The hub carries an encoder's glass disc on the end of a motor shaft. Heights are from the motor's rear face.

- Shaft stub: 7.99 mm across, ends 5 mm high, with an M3 thread 8 mm deep. A shim of 0.1 to 1 mm, usually 0.5, lies on its end and sets the disc's height.
- The stub comes out through a 14 mm hole in the rear face.
- Glass disc: 16 mm bore, 1 mm thick, underside 7 mm high. It is centred on the turning shaft, then bonded.
- Ring magnet: 12 x 8 x 3 mm, round the axis, 8 to 11 mm high. The hub must not carry its flux.
- A circuit board lies 12 mm high.
- Below the disc, a lamp leaves 11 mm of radius free.
- 6,000 rpm; removable for service without pulling on the glass.
- 50,000 a year.

Brass C360 is non-magnetic under the ring magnet, and turns quickly to close sizes from bar.

The lower body is 13 mm across and reaches 2.5 mm into the 14 mm hole, so the hub sits on the stub for 7.5 mm. Its bore is 8.01 mm, 0.02 mm larger than the stub. That play does no harm at first assembly, because the disc is centred afterwards: its seat is 15.9 mm in a 16 mm bore, which leaves 0.1 mm to move it. Once the glass is bonded, a hub that has been taken off can go back up to 0.02 mm to one side, an error of 0.02 / 16.3 rad = 0.07 degrees at the radius of the disc's lines, and at any angle to the shaft. After such service the encoder's error and its angle to the motor's phases must be measured and stored again before the motor goes back to work.

A flange 20 mm across and 1.5 mm thick carries the glass and stays inside the lamp. A 7.9 mm nose centres the magnet.

A 2.5 mm web rests on the shim, and one M3 screw clamps it to the shaft. The screw's head sinks into a 6 mm recess, flush with the top at 11 mm and 1 mm under the board. The hole in the web has an M4 thread, so a larger screw pushes the hub off the stub.

The model, in FreeCAD:

```python
"""Encoder hub."""

import FreeCAD as App
import Part
from FreeCAD import Vector

LEAD_IN = 0.4  # chamfer of seats and spigots
SEAT_FIT = 0.01
STUB_D = 8
STUB_OUT = 5
HUB_D, HUB_FLANGE_D, HUB_NOSE_D, HUB_START, HUB_WEB = 13, 20, 7.9, -2.5, 2.5
JACK_THREAD = 4  # the hub's M3 screw passes through it; an M4 screw pushes the hub off
SHIM = (6, 3, 0.5)  # DIN 988, chosen from 0.1 to 1 thick to set the disc's height
DISC_ID = 16
DISC_T = 1
DISC_H = 7
TURN_MAGNET = (12, 8, 3)


def section(corners):
    """Half a section (radius, z), to be revolved."""
    points = [Vector(r, 0, z) for r, z in corners]
    return Part.Face(Part.makePolygon(points + points[:1]))


HUB_TOP = DISC_H + DISC_T + TURN_MAGNET[2]
HUB_FLOOR = STUB_OUT + SHIM[2]
HUB_SCREW_SEAT, HUB_RECESS = HUB_FLOOR + HUB_WEB, 6
HUB_REAR = [
    (HUB_NOSE_D / 2 - 0.3, HUB_TOP), (HUB_NOSE_D / 2, HUB_TOP - 0.3), (HUB_NOSE_D / 2, DISC_H + DISC_T), (DISC_ID / 2 - 0.35, DISC_H + DISC_T),
    (DISC_ID / 2 - 0.05, DISC_H + DISC_T - 0.3), (DISC_ID / 2 - 0.05, DISC_H), (HUB_FLANGE_D / 2, DISC_H),
]
HUB_FRONT = [(HUB_D / 2 - LEAD_IN, HUB_START), (HUB_D / 2, HUB_START + LEAD_IN), (HUB_D / 2, DISC_H - 1.5), (HUB_FLANGE_D / 2, DISC_H - 1.5)]
HUB_BORE = [(STUB_D / 2 + LEAD_IN, HUB_START), (STUB_D / 2 + SEAT_FIT / 2, HUB_START + LEAD_IN), (STUB_D / 2 + SEAT_FIT / 2, HUB_FLOOR)]
HUB_SCREW = [(JACK_THREAD / 2, HUB_FLOOR), (JACK_THREAD / 2, HUB_SCREW_SEAT), (HUB_RECESS / 2, HUB_SCREW_SEAT), (HUB_RECESS / 2, HUB_TOP)]

hub = section([*HUB_REAR, *HUB_FRONT[::-1], *HUB_BORE, *HUB_SCREW]).revolve(Vector(0, 0, 0), Vector(0, 0, 1), 360)

result = hub
Part.show(result)
```
